- Hollow link from a robot's forearm-roll reducer to the forearm, with cables passing from outside it to inside.
- Datum: reducer output face, z = 0, forward positive.
- Reducer: spigot 20 mm, 3 high; six M5 on 32 mm; 4 mm pin on the same circle at 30°.
- Forearm at z = 80: pilot bore 52 mm, 5 deep; six M6 on 64 mm from 30°; 4 mm dowel on that circle at 0°. Keys reach the M5 screws only through its 43 mm bore.
- Bearing of 80 mm bore at z = 59 to 69, sliding on the shaft; lip seal at z = 71 to 78.
- Five cables, a 14.5 mm bundle, roll round the shaft in a 102 mm housing bore. An M4 clip, 17 mm from screw to loop, holds them at z = 41; they go inside there.
- 70 Nm peak, about 65 Nm bending. 400 a year.

The cables decide the middle. A 52 mm tube leaves 25 mm all round in the housing for the 14.5 mm bundle. Its 44 mm bore gives room for the M5 heads, which reach 40.5 mm across.

At the back is a 7 mm plate with the reducer's holes. At the front the tube grows to a head of 79.98 mm, from z = 57 to 80. It carries the bearing and the seal, and the M6 screws pass through it. A 4 mm spigot centres the forearm.

The cables enter through a window 30 × 25 mm with R8 corners. It lies a quarter turn from the clip's flat and M4 thread, so they bend gently. The window is the weak section. Counted as an open channel with 4 mm walls, it sees 3 × 70,000/(118 × 4²) = 111 MPa at peak torque, which C45 bears.

It is turned from bar, drilled and milled. Tumbling then rounds the window's edges for the cables. The head is plunge-ground to 79.98 mm last, because tumbling nicks the bearing's seat and turning leaves a fine spiral that can carry grease past the seal's lip.

The part in CadQuery (millimetres):

```python
"""Roll shaft."""

import cadquery as cq

LEAD = 0.5
SLIDE, WIDE_SLIDE = 0.02, 0.08  # a pilot is SLIDE under its bore, WIDE_SLIDE if it is large or holds only screws
CLEARANCE = {3: 3.4, 4: 4.5, 5: 5.5, 6: 6.6, 8: 9, 10: 11, 12: 13.5, 14: 15.5}
REAMING = 0.2  # a reamed hole is drilled this much smaller

DOWEL_4 = (4, 12)
DIAMOND_4 = (4, 12, 3)
B6816 = (80, 100, 10)
NOSE_END = -220
ROLL_OUTPUT_X = -141
ROLL_OUTPUT_PCD = 32
ROLL_BEARING_X = NOSE_END + 20
CONE_GAP = 1
CONE_PILOT = 52
CONE_PCD = 64
ROLL_SPIGOT, ROLL_TUBE, ROLL_BORE, ROLL_PLATE = 20, 52, 44, 7
ROLL_LENGTH = ROLL_OUTPUT_X - NOSE_END + CONE_GAP
ROLL_HEAD = ROLL_OUTPUT_X - ROLL_BEARING_X - 2
SPIGOT_R, TUBE_R, BORE_R = (ROLL_SPIGOT + SLIDE) / 2, ROLL_TUBE / 2, ROLL_BORE / 2
HEAD_R, PILOT_R = (B6816[0] - SLIDE) / 2, (CONE_PILOT - WIDE_SLIDE) / 2
ROLL_TOP = ROLL_LENGTH + 4
ROLL_SHAFT = [
    (SPIGOT_R, LEAD), (SPIGOT_R + LEAD, 0),
    (TUBE_R - LEAD, 0), (TUBE_R, LEAD),
    (TUBE_R, ROLL_HEAD),
    (HEAD_R - 1, ROLL_HEAD), (HEAD_R, ROLL_HEAD + 1),
    (HEAD_R, ROLL_LENGTH - LEAD), (HEAD_R - LEAD, ROLL_LENGTH),
    (PILOT_R, ROLL_LENGTH),
    (PILOT_R, ROLL_TOP - LEAD), (PILOT_R - LEAD, ROLL_TOP),
    (BORE_R + LEAD, ROLL_TOP), (BORE_R, ROLL_TOP - LEAD),
    (BORE_R, ROLL_PLATE), (SPIGOT_R, ROLL_PLATE),
]
ROLL_DOWEL_ANGLE = 30
CLIP_REACH = 17
MOVING_LEG = -182
LOOP_LEVEL, CLIP_FLAT = ROLL_OUTPUT_X - MOVING_LEG, ROLL_TUBE / 2 - 0.5


def roll_window():
    """A quarter turn on from the clip, so the cables lie still in it."""
    return (
        cq.Workplane("YZ", origin=(0, 0, LOOP_LEVEL + 0.5))
        .rect(30, 25)
        .extrude(ROLL_TUBE)
        .edges("|X")
        .fillet(8)
    )


def clip_flat():
    return (
        cq.Workplane("XY", origin=(0, CLIP_FLAT, LOOP_LEVEL - CLIP_REACH - 6))
        .box(20, 1, CLIP_REACH + 12, centered=(True, False, False))
    )


def clip_tap():
    return (
        cq.Workplane("XZ", origin=(0, CLIP_FLAT, LOOP_LEVEL - CLIP_REACH))
        .circle(4 / 2)
        .extrude(CLIP_FLAT - ROLL_BORE / 2 + 0.2)
    )


def head_dowel_hole():
    """A blind reamed hole; the drill goes 1 past the reamer and leaves its point."""
    radius, depth = DOWEL_4[0] / 2, DOWEL_4[1] / 2 + 1
    drill = DOWEL_4[0] - REAMING
    return (
        cq.Workplane("XZ", origin=(CONE_PCD / 2, 0, ROLL_LENGTH))
        .polyline([
            (0, 0.01), (radius, 0.01), (radius, -depth),
            (drill / 2, -depth), (drill / 2, -depth - 1),
            (0, -depth - 1 - 0.3 * drill),
        ])
        .close()
        .revolve(360, (0, 0, 0), (0, 1, 0))
    )


shaft = (
    cq.Workplane("XZ")
    .polyline(ROLL_SHAFT)
    .close()
    .revolve(360, (0, 0, 0), (0, 1, 0))
    .cut(roll_window())
    .cut(clip_flat())
)

# screws and diamond dowel in the output plate
shaft = (
    shaft.copyWorkplane(cq.Workplane("XY"))
    .polarArray(ROLL_OUTPUT_PCD / 2, 0, 360, 6)
    .circle(CLEARANCE[5] / 2)
    .cutBlind(ROLL_PLATE)
    .copyWorkplane(cq.Workplane("XY"))
    .polarArray(ROLL_OUTPUT_PCD / 2, ROLL_DOWEL_ANGLE, 360, 1)
    .circle(DIAMOND_4[0] / 2)
    .cutBlind(ROLL_PLATE)
)

# screws and dowel in the head
shaft = (
    shaft.copyWorkplane(cq.Workplane("XY", origin=(0, 0, ROLL_LENGTH)))
    .polarArray(CONE_PCD / 2, 30, 360, 6)
    .circle(CLEARANCE[6] / 2)
    .cutBlind(ROLL_HEAD - ROLL_LENGTH)
    .cut(head_dowel_hole())
)

result = shaft.cut(clip_tap())
```
